When the record player is idle or being moved, its arm lies in a rest and must not jump out. Please design the catch that holds it there, worked with one finger.

The arm tube is 8 mm across and lies level, its centre 10 mm straight above the catch's pivot. The pivot is a pin 3 mm thick on the front face of the rest. Between that face and the pin's head there is 4.2 mm, shared with a wave washer that gives 5 N when pressed to 0.7 mm and keeps the catch from flapping. The catch swings about 65° away from the platter to free the tube, against a stop on the rest. The cover leaves 34 mm above the pivot.

It will be opened and shut several times a day for years, at room temperature. We need 20,000 a year.

A catch that snaps needs a material that springs thousands of times and slides well on metal: acetal, moulded in one piece.

The pin leaves 4.2 mm, and the washer wants 0.7 mm of it, so the latch is 3.5 mm thick. Its hole is 3.2 mm.

The hook is an arc round the tube, 4.25 mm inside radius and 2.55 mm thick, open toward the platter. What holds the tube is the rounded tip. The far side of the tube lies 10 + 4 = 14 mm from the pivot, while the tip passes at 13.4 mm. The hook must therefore spring open by 0.6 mm, less the play at the pivot, each time it goes over. The long arc spreads that bending. I estimate 10 N at the hook, to be tested on samples.

A finger tab stands on top of the arc. It reaches about 24 mm from the pivot, so the finger has leverage over the hook, and it stays under the cover.

The model, in CadQuery:

```python
"""Latch. Drawn shut; its origin is its pivot. The tip of the hook springs 0.6 to snap over the tube."""

from math import asin, cos, degrees, radians, sin, tan
import cadquery as cq

LATCH_REACH = 10
LATCH_R = (4.25, 6.8)
LATCH_T = 3.5
LATCH_TIP = 130
SHOULDER_D = 3
RIVET_PLAY = 0.2


def polar(r, angle, at=(0, 0)):
    return at[0] + r * cos(radians(angle)), at[1] + r * sin(radians(angle))


def lobe(r0, r1, reach, angle):
    """Two circles and their tangents: r0 at the origin, r1 at reach."""
    side = 90 - degrees(asin((r0 - r1) / reach))
    tip = polar(reach, angle)
    return (
        cq.Workplane("XY")
        .moveTo(*polar(r0, angle + side))
        .threePointArc(polar(r0, angle + 180), polar(r0, angle - side))
        .lineTo(*polar(r1, angle - side, tip))
        .threePointArc(polar(r1, angle, tip), polar(r1, angle + side, tip))
        .close()
    )


def hook(r0, r1, a0, a1, at):
    """A ring sector from a0 to a1, with a round end at a1."""
    middle = (a0 + a1) / 2
    tip = polar((r0 + r1) / 2, a1, at)
    return (
        cq.Workplane("XY")
        .moveTo(*polar(r0, a0, at))
        .lineTo(*polar(r1, a0, at))
        .threePointArc(polar(r1, middle, at), polar(r1, a1, at))
        .threePointArc(polar((r1 - r0) / 2, a1 + 90, tip), polar(r0, a1, at))
        .threePointArc(polar(r0, middle, at), polar(r0, a0, at))
        .close()
    )


centre = (0, LATCH_REACH)
tab = cq.Workplane("XY").polyline(
    [polar(6, 90, centre), polar(14.5, 113, centre), polar(14.5, 120, centre), polar(6, 133, centre)]
).close()  # finger tab

blank = (
    hook(*LATCH_R, -100, LATCH_TIP, centre).extrude(LATCH_T)
    .union(tab.extrude(LATCH_T))
    .union(lobe(3, 1.2, 4.5, 80).extrude(LATCH_T))
)

# 0.6 degrees of draft: the outline narrows and the rivet hole widens towards the top
draft = LATCH_T * tan(radians(0.6))
outline = blank.faces(">Z").val().outerWire()
bottom = outline.moved(cq.Location((0, 0, -LATCH_T)))
top = outline.offset2D(-draft, "intersection")[0]

hole_r = (SHOULDER_D + RIVET_PLAY) / 2
hole = cq.Solid.makeCone(hole_r, hole_r + draft, LATCH_T)

latch = cq.Workplane(obj=cq.Solid.makeLoft([bottom, top], True)).cut(cq.Workplane(obj=hole))

result = latch
```
